Three lamps in a car's roof share this part, which throws their light down: two reading lamps, each aimed 20° outward to its seat, and a wide dome lamp. Heights are from the circuit board. The 10 mm wedge bulbs are centred 8.9 mm up, 52.5 mm either side. A festoon bulb, 11 x 41 mm, lies across the middle 15.4 mm up and 16 mm behind them, between 8 mm wide clips 19 mm either side. The board has 3.3 mm holes 28 mm either side, 7.5 mm ahead of the wedge bulbs, for 2.9 x 9.5 mm tapping screws. The cover's rim rests above, on a plane tilted 16° and 17.9 mm up at the wedge bulbs. The cover is 173 mm wide and runs from 24 mm ahead of the wedge bulbs to 27 mm behind them. The housing's tray lies parallel to that plane, 1.5 mm nearer the board; its opening is 158 x 43 mm with corners of 20 mm radius, centred 4.5 mm behind the wedge bulbs. The cover's 8 mm wide arms pass 87 mm out, 2 mm ahead and 21 mm behind. The bulbs may be 5 W and 10 W filaments. Quantity: 200,000 a year.

All three mirrors are one PC moulding, lacquered and then vacuum aluminised. PC is chosen for the heat, and every bowl opens toward the cabin so that the tool pulls straight and the metal vapour reaches all of it.

Each reading bowl is a paraboloid of 5 mm focal length round the bulb's centre, leaning out 20°. It is built from rings of 24 flat facets, which blur the filament's image into an even patch. A 13 mm hole leaves 1.5 mm round the bulb. The dome has a trough 70 x 39.5 mm with a curved floor, slotted for the clips.

The shell is 1.5 mm thick. A sloping plate joins the three mirrors and carries the cover's rim, with notches for the cover's arms. Two posts stand on the board and take screws from behind.

As drawn, the part doesn't seat, because the mirrors need a larger opening in the tray than the brief's 158 x 43 mm. Just under the plate the reading bowls' backs reach 79.7 mm out, which is 0.7 mm into each end of that opening, and the trough's rear wall touches its edge. The opening must grow before the parts are made, so we ask the housing's designer for 161 x 44 mm on the same centre, still with corners of 20 mm radius. This leaves 0.8 mm at each end and 0.5 mm behind the trough.

We estimate 105 to 135 °C with filament bulbs, round PC's lasting limit of 120 °C, so a heat test must decide.

The part in CadQuery (millimetres):

```python
"""Reflector.

+z points from the circuit board into the cabin, as the brief's heights do, but the board's face is at z = -30.4.
+y points to the car's rear, and the wedge bulbs are at y = -60.
The lens is the brief's cover, and its hooks are the cover's arms.
"""

from math import cos, radians, sin, sqrt, tan
import cadquery as cq

DRAFT = 1
RIB_DRAFT = 0.5
SIDES = (-1, 1)
FLOOR = -32
WELL_HALF = 87.5
FRONT_BOW = 650
LAMP_WELL = (-85, 89)
HOOK_W = 8
BOW_Y, BOW_R = -33, 1530  # arc of the lens's rear edge
LENS = cq.Plane((0, -31, 0), (1, 0, 0), (0, -sin(radians(16)), cos(radians(16))))
LENS_GAP, LENS_RIM, SHELL = 0.9, 4, 1.5
BULB_X, BULB_Y, BULB_Z, FOCUS, AIM = 52.5, -60, -21.5, 5, 20  # each bowl leans out toward its seat
BOWL_HOLE, FACETS, FACET_RINGS = 13, 24, (4, *range(9, 28, 3))
DIFFUSER = (70, 39)
TROUGH_Y = -55
BULBS = [(s * BULB_X, BULB_Y) for s in SIDES]
BOWLS = [cq.Location((s * BULB_X, BULB_Y, BULB_Z), (0, 1, 0), s * AIM) for s in SIDES]
REFLECTOR_SCREWS = [(s * 28, -67.5) for s in SIDES]
FESTOON_Y = -44
CONTACT_W = 8
CONTACT_X = 18.9
LENS_HOOKS = (-39, -62)
BOARD_T = 1.6
BOARD_TOP = FLOOR + BOARD_T
BOSS_D = 6.5
PILOT_D = 2.3


def post(d, z0, z1, places, draft=RIB_DRAFT):
    """Drafted posts or cored holes, d across at z0."""
    height = abs(z1 - z0)
    cone = cq.Solid.makeCone(
        d / 2,
        d / 2 - height * tan(radians(draft)),
        height,
        cq.Vector(0, 0, z0),
        cq.Vector(0, 0, 1 if z1 > z0 else -1),
    )
    return cq.Workplane("XY").pushPoints(places).eachpoint(lambda loc: cone.moved(loc), True)


def bow(inset, draft=DRAFT):
    """All that lies behind the lens's rear edge."""
    r0, r1 = [BOW_R - inset - z * tan(radians(draft)) for z in (-40, 20)]
    return cq.Workplane(obj=cq.Solid.makeCone(r0, r1, 60, cq.Vector(0, BOW_Y + BOW_R, -40), cq.Vector(0, 0, 1)))


def layer(top, bottom):
    """All that lies between two depths under the lens's face."""
    return cq.Workplane(LENS).workplane(offset=-bottom).rect(400, 400).extrude(bottom - top)


def slab(inset, top, bottom):
    """A layer of the lens's outline, between two depths under its face."""
    half, front, rear = WELL_HALF - inset, LAMP_WELL[0] + inset, LAMP_WELL[1] - inset
    front_bow = FRONT_BOW - inset
    corner = front + front_bow - sqrt(front_bow**2 - half**2)
    return (
        cq.Workplane("XY", origin=(0, 0, -40))
        .moveTo(-half, rear)
        .lineTo(-half, corner)
        .threePointArc((0, front), (half, corner))
        .lineTo(half, rear)
        .close()
        .extrude(50)
        .edges("|Z")
        .edges("<Y")
        .fillet(13 - inset)
        .intersect(layer(top, bottom))
        .cut(bow(LENS_GAP - 0.3 - inset))
    )


def bowl_back(wall):
    """The smooth outside of a reading lamp's bowl, about the bulb's centre."""
    low = -FOCUS - wall
    top = 14**2 / (FOCUS + wall / 3) - FOCUS - wall
    return (
        cq.Workplane("XZ")
        .bezier([(0, low), (14, low), (28, top)])
        .lineTo(0, top)
        .close()
        .revolve(360, (0, 0, 0), (0, 1, 0))
    )


def trough(inset):
    """The dome lamp's trough, grown by a wall's thickness when inset is negative."""
    outline = cq.Sketch().rect(DIFFUSER[0] - 2 * inset, 39.5 - 2 * inset).vertices().fillet(2 - inset)
    floor = cq.Workplane("YZ", origin=(-50, FESTOON_Y - 2, 26)).circle(51 - inset).extrude(100)
    return (
        cq.Workplane("XY", origin=(0, TROUGH_Y, 0))
        .placeSketch(outline)
        .extrude(30, taper=2)
        .mirror("XY")
        .intersect(floor)
    )


# on a paraboloid
facets = cq.Solid.makeLoft(
    [
        cq.Workplane("XY", origin=(0, 0, r**2 / FOCUS / 4 - FOCUS)).polygon(FACETS, 2 * r).val()
        for r in FACET_RINGS
    ],
    True,
)

reflector = trough(-SHELL)
for place in BOWLS:
    reflector = reflector.union(cq.Workplane(obj=bowl_back(SHELL).val().moved(place)))
reflector = (
    reflector.intersect(layer(LENS_RIM + 0.5, 60))
    .union(slab(LENS_GAP, LENS_RIM, LENS_RIM + SHELL))
    .union(post(BOSS_D - 0.3, BOARD_TOP + 12, BOARD_TOP, REFLECTOR_SCREWS))
    .cut(trough(0))
)
for place in BOWLS:
    reflector = reflector.cut(cq.Workplane(obj=facets.moved(place)))
reflector = reflector.cut(post(PILOT_D + 0.15, BOARD_TOP, BOARD_TOP + 8.5, REFLECTOR_SCREWS))

# room for the bulbs, the lens's hooks and the festoon clips
room = (
    cq.Workplane("XY")
    .pushPoints(BULBS)
    .circle(BOWL_HOLE / 2)
    .pushPoints([(s * WELL_HALF, y) for s in SIDES for y in LENS_HOOKS])
    .rect(7.4, HOOK_W + 1)
    .pushPoints([(s * (CONTACT_X + 1), FESTOON_Y) for s in SIDES])
    .rect(5, CONTACT_W + 3)
    .extrude(FLOOR)
)

result = reflector.cut(room)
```
